Behind the column of a bench robot, this housing encloses the supply electronics against spray (IP43); 60 are needed a year. Measured from the shoulder axis and the foot plate's top, it stands on the foot against the column's flat back, 63 mm behind the axis, in a room 90 mm deep and 72 mm wide, and carries a lid at 350 mm. Two 4 mm dowels stand 6 mm out of the foot, 142.5 mm behind the axis and 28.5 mm to each side, and it must lift off them. Its back carries a 132 x 50 mm connector panel, centred at 96 mm, with four M4 screws on 118 x 36 mm and plugs within 92 x 29 mm. A supply board hangs there on five M3 standoffs: pairs 37 mm apart at 199 and 315 mm, and one in the middle at 167 mm. Fuse and plugs must be reached from the left, air must rise through it unaided, by way of two filter mats of 44 x 24 x 5 mm glued inside its back, and an M4 earth screw is needed.

The shape is the same over its whole height, so I extrude it in 6063 and saw it to 350 mm. The section is a U, open towards the column, 85 mm deep and 68 mm wide. The sides are 3 mm thick. The back is 5 mm, because the panel's and the earth lead's M4 threads are cut straight into it. The housing is anodised, and that layer insulates: a 10 mm spot round the earth thread, on the inside, is therefore masked, and the thread is cut after anodising. The earth terminal's 8 mm ring then lies flat on bare metal; a milled spot would leave a step under its tail.

Four 11 mm bosses with 3.3 mm holes run the full height. The die makes them, so the lid's M4 threads need only a tap, 14 mm deep. At the bottom, the two rear holes take the dowels: one is reamed to 4 mm and locates, the other is 4.2 mm and only sets the angle, so the housing lifts off without jamming.

The back is milled with a 106 x 34 mm window for the plugs and with three vent slots low and three high. The slots are 4.8 mm wide, but IP4X must keep out a 1 mm wire, and a soft filter mat may let it through. So a stainless mesh with 0.8 mm openings, cut to 44 x 24 mm like the mat, is glued to the back with epoxy under each mat. Its 0.2 mm wire leaves 64 % of the slots' area open, and it hinders the air far less than the mat does. It is 0.4 mm thick, so the mat reaches 5.4 mm from the back, and the nearest screw heads on the foot begin at 5.5 mm. Whether mesh and mat also keep spray off the board is still to be tested. Two hatches, 130 and 150 mm long, open the left side; six M3 threads round them hold a cover.

The model, in build123d:

```python
"""Rear housing.

The origin lies on the shoulder axis at the foot plate's top, and +y is the left.
The heights given for vents, hatches, cover screws, panel, supply board and earth thread
count from the foot plate's underside, FOOT_T lower.
"""

from build123d import *

DOWN = (Align.CENTER, Align.CENTER, Align.MAX)


def both_sides(*points):
    return [(x, side * y) for x, y in points for side in (-1, 1)]


CLEAR = {3: 3.4, 4: 4.5, 5: 5.5, 6: 6.6, 10: 11}  # ISO 273, medium
CLOCKING_HOLE = 4.2  # the second dowel only sets the angle
FOOT_T = 12
COLUMN_W = 126
WINDOW_R = 8
REAR_FRONT = -COLUMN_W / 2
REAR_BACK, REAR_W, REAR_H, REAR_ROUND = -148, 68, 350, 2
REAR_WALL, BACK_WALL, PORT_D, PORT_BOSS, PORT_THREAD = 3, 5, 3.3, 11, 14
REAR_PORTS = both_sides((REAR_BACK + PORT_BOSS / 2, (REAR_W - PORT_BOSS) / 2), (REAR_FRONT - PORT_BOSS / 2 - 1, (REAR_W - PORT_BOSS) / 2))
REAR_DOWELS = REAR_PORTS[:2]
REAR_DOWEL_D = 4
REAR_DOWEL_DEPTH = 8
VENT_Z = (30, 345)
VENT_L = 36
VENT_W = 4.8  # a mesh with 0.8 mm openings, glued inside under each filter mat, keeps a 1 mm wire out
VENT_PITCH = 7.5
VENTS = [z + row * VENT_PITCH for z in VENT_Z for row in (-1, 0, 1)]
HATCH_X, HATCH_W, HATCHES = -106, 58, ((121, 130), (275, 150))  # height, length; in the left side, for the fuse and all plugs and hoses
COVER_SCREWS = [(HATCH_X + side * 20, z) for side in (-1, 1) for z in (49, 193, 355.5)]
PANEL_Z = 108
PANEL_WINDOW_W, PANEL_WINDOW_H = 34, 106
PANEL_SCREWS = both_sides((-59, 18), (59, 18))  # along the height, across
SUPPLY_Z = 249
SUPPLY_HOLES = [*[(u, v) for u in (-18.5, 18.5) for v in (-38, 78)], (0, -70)]
HOUSING_EARTH_Z = 49  # a 10 mm spot round it, inside, is masked from the anodising, and its thread is cut afterwards


def on(z, points, flip=False):
    """Places on the face at height z; flip for the underside."""
    return Locations(*[Location((x, y, z), (180 * flip, 0, 0)) for x, y in points])


def sink(d, depth):
    Cylinder(d / 2, depth, align=DOWN, mode=Mode.SUBTRACT)


def rear_outline():
    with BuildSketch() as outline:
        with Locations(((REAR_FRONT + REAR_BACK) / 2, 0)):
            Rectangle(REAR_FRONT - REAR_BACK, REAR_W)
        fillet(outline.vertices().group_by(Axis.X)[0], REAR_ROUND)
    return outline.sketch


def rear_section():
    with BuildSketch() as section:
        add(rear_outline())
        with Locations((REAR_FRONT, 0)):
            Rectangle(2 * (REAR_FRONT - REAR_BACK - BACK_WALL), REAR_W - 2 * REAR_WALL, mode=Mode.SUBTRACT)
        with Locations(*REAR_PORTS):
            RectangleRounded(PORT_BOSS, PORT_BOSS, REAR_ROUND + 1)
            Circle(PORT_D / 2, mode=Mode.SUBTRACT)
    return section.sketch


back = Plane((REAR_BACK, 0, -FOOT_T), x_dir=(0, 0, 1), z_dir=(-1, 0, 0))
far_side = Plane((0, REAR_W / 2, -FOOT_T), x_dir=(0, 0, 1), z_dir=(0, 1, 0))
with BuildPart() as housing:
    extrude(rear_section(), REAR_H)
    with on(REAR_H, REAR_PORTS):
        sink(4, PORT_THREAD)
    for place, d in zip(REAR_DOWELS, (REAR_DOWEL_D, CLOCKING_HOLE)):
        with on(0, [place], flip=True):
            sink(d, REAR_DOWEL_DEPTH)
    with BuildSketch(back):
        with Locations((PANEL_Z, 0)):
            RectangleRounded(PANEL_WINDOW_H, PANEL_WINDOW_W, WINDOW_R)
        with Locations(*[(PANEL_Z + z, y) for z, y in PANEL_SCREWS], (HOUSING_EARTH_Z, 0)):
            Circle(4 / 2)
        with Locations(*[(SUPPLY_Z + v, u) for u, v in SUPPLY_HOLES]):
            Circle(CLEAR[3] / 2)
        with Locations(*[(z, 0) for z in VENTS]):
            SlotOverall(VENT_L, VENT_W, rotation=90)
    extrude(amount=-BACK_WALL, mode=Mode.SUBTRACT)
    with BuildSketch(far_side):
        for z, length in HATCHES:
            with Locations((z, HATCH_X)):
                RectangleRounded(length, HATCH_W, WINDOW_R)
        with Locations(*[(z, x) for x, z in COVER_SCREWS]):
            Circle(3 / 2)
    extrude(amount=-REAR_WALL, mode=Mode.SUBTRACT)

result = housing.part
```
